Upper half of a 45 g toy quadcopter's chassis. It closes the lower half and carries circuit board and foam body. In mm: x aft, z up from the floor, origin midway between front and rear rotors.
- Motors: 7 diameter, upper face z 30.5, at (±47.5, 0) and (2, ±39). Each lifts 0.17 N.
- Lower half: rim z 26.2. Each motor cup, 9.1 diameter, has two ribs 1.4 wide, square to the arm, reaching 5.15 from the axis, undersides z 20.8. Screws 1.4 × 4 rise through 1.2 lugs at (-19, ±8), (16, ±13.4).
- Door pivots, 1.6 diameter at x -6.4, z 17.5, y ±8.2 to 10.2, must stay in open-topped seats.
- Board: underside z 30.6, screws 1.4 × 4 at (-8.6, 8.6), (13.5, -8.4). Switch (x -18.3) and battery socket (-12.8, 5.2) reach down through.
- Foam deck: underside z 38.5, screwed at (±19, ±8), thread 1.7 × 4.6; also glued on.
- Under the plate: battery, x -4.4 to 23.6, y ±10, top z 24.8, which no screw may reach; two stick-on light strips, x -26.5 to -8.5, y ±12.7 to 16.7.
- Motor leads run under the arms and rise to the board at (±20.8, 0) and (2, ±12.1). Their plugs, 3.3 × 1.4, must pass the plate.
- Propellers: hand A, clockwise from above, at the sides; hand B front and rear. Marks on the arms tell which goes where.
- 100,000 a year.

The part must take glue, hold small screws and latch to the lower half. ABS does all three, and one injection moulding replaces a set of brackets.

A 1 mm plate lies on the rim at z 26.2, with an arm 5 wide to each motor. A cap covers each can. Its ribs stand at 6.9, so they crush slightly on the 7 mm can, and its shoulder at z 30.8 leaves 0.3 of end play.

Two stirrups hang from each cap. Their bars, 1.1 thick, spring out about 0.5 over the ribs and latch beneath them, at roughly 2.5% strain. The plate is open above each bar, so the mould needs no slide.

Posts 3.8 wide at the foot rise to z 38.5 with pilots 6 deep for the deck screws. Shorter bosses carry the board. Two fingers reach down to z 18.45, just above the door's pivots, and shut them in. Windows pass the switch, battery socket and plugs.

CAD program (CadQuery, mm):

```python
"""Frame."""

import math

import cadquery as cq

ROTOR_X, SIDE_X, SIDE_Y = 47.5, 2, 39
ROTORS = {"front": (-ROTOR_X, 0, 180, 1), "left": (SIDE_X, -SIDE_Y, 270, -1), "rear": (ROTOR_X, 0, 0, 1), "right": (SIDE_X, SIDE_Y, 90, -1)}
PIP_D, PIP_H, PIP_AT, PIP_PITCH = 0.9, 0.25, 6.5, 2  # one pip under each blade and on the arm marks hand A, two mark hand B
MOTOR_TOP = 30.5
POCKET_TOP = 38.5
CELL_L = 28
CELL_X = 9.6
CELL_PLAY = 0.4
CELL_FRONT, CELL_REAR = CELL_X - CELL_L / 2, CELL_X + CELL_L / 2
BAY_H = 9.4
WALL, PLATE_T, DRAFT, DEEP_DRAFT, LEAD_IN = 0.9, 1, 1, 0.6, 0.3
SPLIT_Z = 26.2
FRAME_TOP, FLOOR_Z = SPLIT_Z + PLATE_T, SPLIT_Z - BAY_H
BOX_END = CELL_REAR + 6.9
BOX_W = 22.8
BOX_BOTTOM = FLOOR_Z - WALL
FRAME_PLAN = [(-23.4, 9.6), (-27, 12.2), (-27, 17), (-7, 17), (-7, BOX_W / 2), (-2, BOX_W / 2), (-2, 15), (20, 15), (23, BOX_W / 2), (BOX_END, BOX_W / 2)]  # its margin is the glue land
ARM_W = 5
ARM_BLEND = 1.2
CUP_D, CUP_SEAT_D, CUP_EYE_D, GRIP_L = 9.1, 7.1, 4.6, 2.9
CUP_SHOULDER = MOTOR_TOP + 0.3
CAP_CRUSH_D = 6.9
CRUSH_R = 0.5
SNAP_W, SNAP_L, SNAP_T, SNAP_GRIP, SNAP_PLAY, SNAP_BAR = 1.4, 5.4, 1.1, 0.45, 0.15, 1.4  # two stirrups at each cup latch the frame under ribs of the shell
SNAP_ROOM = 0.25
SNAP_INNER, SNAP_WINDOW, SNAP_BAR_TOP = CUP_D / 2 + SNAP_PLAY / 3, SNAP_W + 2 * SNAP_PLAY, SPLIT_Z - SNAP_L - SNAP_ROOM
POST_X, POST_Y, POST_D, POST_PILOT, POST_PILOT_L, POST_CORE_D = 19, 8, 3.8, 1.35, 6, 1.9  # posts under the deck screws
LUG_X = 16
LUG_Y = 13.4
BOSS_D = 3.2
BOSS_TOP = 30.8
PILOT_D = 1.1
PLUG_WINDOW, LEAD_SLOT_W = (3.6, 4.8), 2.4
FRAME_VENTS = [(-4.2, 0, 8.4, 10.6), (-12.4, -3.6, 4, 7.6)]  # under the power transistors: x, y, length, width
PILOT_L, PILOT_TAPER = 3.7, 0.03  # blind, so that no point reaches the cell
KNUCKLE_R = 1.6
STUB_D = 1.6
STUB_L = 2
STUB_PLAY = 0.15
HINGE_X, HINGE_Z = CELL_FRONT - CELL_PLAY - KNUCKLE_R, BOX_BOTTOM + KNUCKLE_R
SEAT_Y = 8.4
BOARD_Z = 30.6
BOARD_SCREWS, BOARD_RESTS, REST_D = [(-8.6, 8.6), (13.5, -8.4)], [(-13, -9.4), (11, 9.4)], 2
RISE_X, RISE_Y, REAR_RAMP = 20.8, 12.1, 5  # where the leads pass the board's edge; the rear pair climbs over the cell
CELL_PLUG = dict(length=5.9, width=3.6, height=7, mated=10.5, wall=0.5)  # BT2.0, 2.0 pitch
POWER_AT = (-12.8, 5.2)
POWER_PLAY = 0.3
SWITCH_X = -18.3
SWITCH_L = 8.6
SWITCH_W = 3.6
ROTOR_PLACES = [(x, y) for x, y, *_ in ROTORS.values()]
POSTS = [(i * POST_X, j * POST_Y) for i in (-1, 1) for j in (-1, 1)]
REAR_LUGS = [(LUG_X, -LUG_Y), (LUG_X, LUG_Y)]
LUGS = POSTS[:2] + REAR_LUGS  # the shell's front screws go into the feet of the front posts


def level(z):
    return cq.Workplane("XY", origin=(0, 0, z))


def under(z):
    """A workplane that looks down."""
    return cq.Workplane(cq.Plane((0, 0, z), (1, 0, 0), (0, 0, -1)))


def both_sides(half):
    """A whole outline, anticlockwise, from the points of its right half, nose first."""
    return [(x, -y) for x, y in half] + [(x, y) for x, y in half[::-1] if y]


def rounded(places, length, width, radius):
    """Rectangles with rounded corners, in plan."""
    return cq.Sketch().push(places).rect(length, width).reset().vertices().fillet(radius)


def cones(places, z, bottom_r, top_r, height):
    """Upright cones that stand at height z."""
    cone = cq.Solid.makeCone(bottom_r, top_r, height)
    return level(z).pushPoints(places).eachpoint(lambda place: cone.moved(place), True)


def drafted_pins(places, diameter, top):
    """Round pins that narrow from the split upward."""
    height = top - SPLIT_Z
    return cones(places, SPLIT_Z, diameter / 2, diameter / 2 - height * math.tan(math.radians(DRAFT)), height)


def pips(spin):
    """How far the marks of a hand lie from the rotor's axis."""
    return [PIP_AT + k * PIP_PITCH for k in range(1 if spin < 0 else 2)]


def arms(width):
    """The cross of the four arms."""
    along = level(SPLIT_Z).rect(2 * ROTOR_X, width).extrude(PLATE_T)
    across = level(SPLIT_Z).center(SIDE_X, 0).rect(width, 2 * SIDE_Y).extrude(PLATE_T)
    return along.union(across)


def crush_ribs(bore):
    """Four ribs that run out in a lead-in; they hang from the shoulder of a motor cap."""
    return (
        level(CUP_SHOULDER)
        .polarArray(bore / 2 + CRUSH_R, 45, 360, 4)
        .circle(CRUSH_R)
        .extrude(-GRIP_L)
        .faces("<Z")
        .edges()
        .chamfer(LEAD_IN)
    )


def stirrup():
    """It hangs outside a motor cup, along +X; its bar rides over the shell's rib and latches under it."""
    width = SNAP_WINDOW + 2 * SNAP_T
    root = (
        cq.Workplane("XY")
        .box(SNAP_T + WALL, width, PLATE_T, centered=(False, True, False))
        .translate((SNAP_INNER - WALL, 0, SPLIT_Z))
    )
    latch = (
        under(SPLIT_Z)
        .center(SNAP_INNER + SNAP_T / 2, 0)
        .rect(SNAP_T, width)
        .extrude(SPLIT_Z - SNAP_BAR_TOP + SNAP_BAR, taper=DEEP_DRAFT)
        .faces("<Z")
        .edges("<X")
        .chamfer(SNAP_GRIP)
    )
    low = SNAP_WINDOW / 2
    high = low + (FRAME_TOP - SNAP_BAR_TOP) * math.tan(math.radians(DEEP_DRAFT))
    window = (
        cq.Workplane("YZ")
        .polyline([(-low, SNAP_BAR_TOP), (low, SNAP_BAR_TOP), (high, FRAME_TOP), (-high, FRAME_TOP)])
        .close()
        .extrude(2 * SNAP_INNER)
    )
    return root.union(latch).cut(window)


# the plate, with blends where the arms leave it
inside_corners = [(x, side * y) for x, y in ((FRAME_PLAN[0][0], ARM_W / 2), (BOX_END, ARM_W / 2), (SIDE_X + ARM_W / 2, 15)) for side in (-1, 1)]
frame = (
    level(SPLIT_Z)
    .polyline(both_sides(FRAME_PLAN))
    .close()
    .extrude(PLATE_T)
    .edges("|Z")
    .fillet(ARM_BLEND)
    .union(arms(ARM_W))
    .edges("|Z")
    .filter(lambda e: any(math.hypot(e.Center().x - x, e.Center().y - y) < 0.01 for x, y in inside_corners))
    .fillet(ARM_BLEND)
)

# windows for the switch, the battery socket and the motors' plugs
windows = [
    rounded([(SWITCH_X - 0.6, 0)], SWITCH_W + 2, SWITCH_L + 0.8, 0.5),
    rounded([POWER_AT], CELL_PLUG["width"] + 2 * POWER_PLAY, CELL_PLUG["length"] + 2 * POWER_PLAY, POWER_PLAY),
    *[rounded([(x, y)], length, width, ARM_BLEND) for x, y, length, width in FRAME_VENTS],
    rounded([(RISE_X - 2.8, 0)], *PLUG_WINDOW, 0.5),
    rounded([(SIDE_X, RISE_Y - 3.6), (SIDE_X, 3.6 - RISE_Y)], *PLUG_WINDOW[::-1], 0.5),
    rounded([(-RISE_X, 0)], 5, LEAD_SLOT_W, 0.5),
    rounded([(SIDE_X, RISE_Y - 0.6), (SIDE_X, 0.6 - RISE_Y)], LEAD_SLOT_W, 5, 0.5),
    rounded([(RISE_X + REAR_RAMP / 2 - 0.5, 0)], REAR_RAMP + 3, LEAD_SLOT_W, 0.5),
]
for window in windows:
    frame = frame.cut(level(SPLIT_Z).placeSketch(window).extrude(PLATE_T))

for x, y, angle, spin in ROTORS.values():
    marks = level(FRAME_TOP).pushPoints([(-inward, 0) for inward in pips(spin)]).circle(PIP_D / 2).extrude(PIP_H)
    frame = frame.union(marks.rotate((0, 0, 0), (0, 0, 1), angle).translate((x, y, 0)))

# fingers shut the door's pivots in, and locate the frame on the shell
finger_places = [(HINGE_X, side * (SEAT_Y + STUB_L / 2 - STUB_PLAY)) for side in (-1, 1)]
fingers = (
    under(SPLIT_Z)
    .placeSketch(rounded(finger_places, STUB_D + STUB_PLAY, STUB_L - STUB_PLAY, LEAD_IN + 0.2))
    .extrude(SPLIT_Z - HINGE_Z - STUB_D / 2 - STUB_PLAY, taper=DEEP_DRAFT)
)
frame = frame.union(fingers).faces("<Z").edges().chamfer(LEAD_IN)

# caps over the motors
frame = frame.union(drafted_pins(ROTOR_PLACES, CUP_D, CUP_SHOULDER + WALL)).faces(">Z").edges().fillet(0.6)
latch = stirrup()
for x, y, angle, _ in ROTORS.values():
    for turn in (-90, 90):
        frame = frame.union(latch.rotate((0, 0, 0), (0, 0, 1), angle + turn).translate((x, y, 0)))
frame = (
    frame.cut(level(SPLIT_Z).pushPoints(ROTOR_PLACES).circle(CUP_SEAT_D / 2).extrude(CUP_SHOULDER - SPLIT_Z))
    .cut(cones(ROTOR_PLACES, SPLIT_Z, CUP_SEAT_D / 2 + LEAD_IN, CUP_SEAT_D / 2, CUP_SHOULDER - GRIP_L - SPLIT_Z))
    .cut(level(SPLIT_Z).pushPoints(ROTOR_PLACES).circle(CUP_EYE_D / 2).extrude(10))
)
ribs = crush_ribs(CAP_CRUSH_D)
for x, y in ROTOR_PLACES:
    frame = frame.union(ribs.translate((x, y, 0)))

for places, diameter, top in ((POSTS, POST_D, POCKET_TOP), (REAR_LUGS, BOSS_D, BOSS_TOP), (BOARD_SCREWS, BOSS_D, BOARD_Z), (BOARD_RESTS, REST_D, BOARD_Z)):
    frame = frame.union(drafted_pins(places, diameter, top))
frame = (
    frame.cut(cones(POSTS, POCKET_TOP - POST_PILOT_L, POST_PILOT / 2 - 0.04, POST_PILOT / 2 + 0.04, POST_PILOT_L))
    .cut(cones(POSTS, POCKET_TOP - LEAD_IN / 2, POST_PILOT / 2, POST_PILOT / 2 + LEAD_IN / 2, LEAD_IN / 2))
    .cut(cones(POSTS[2:], SPLIT_Z, POST_CORE_D / 2, POST_CORE_D / 2 - 0.15, POCKET_TOP - POST_PILOT_L - WALL - SPLIT_Z))
    .cut(cones(LUGS, SPLIT_Z, PILOT_D / 2 + PILOT_TAPER, PILOT_D / 2 - PILOT_TAPER, PILOT_L))
    .cut(cones(BOARD_SCREWS, BOARD_Z - PILOT_L, PILOT_D / 2 - PILOT_TAPER, PILOT_D / 2 + PILOT_TAPER, PILOT_L))
)

result = frame
```
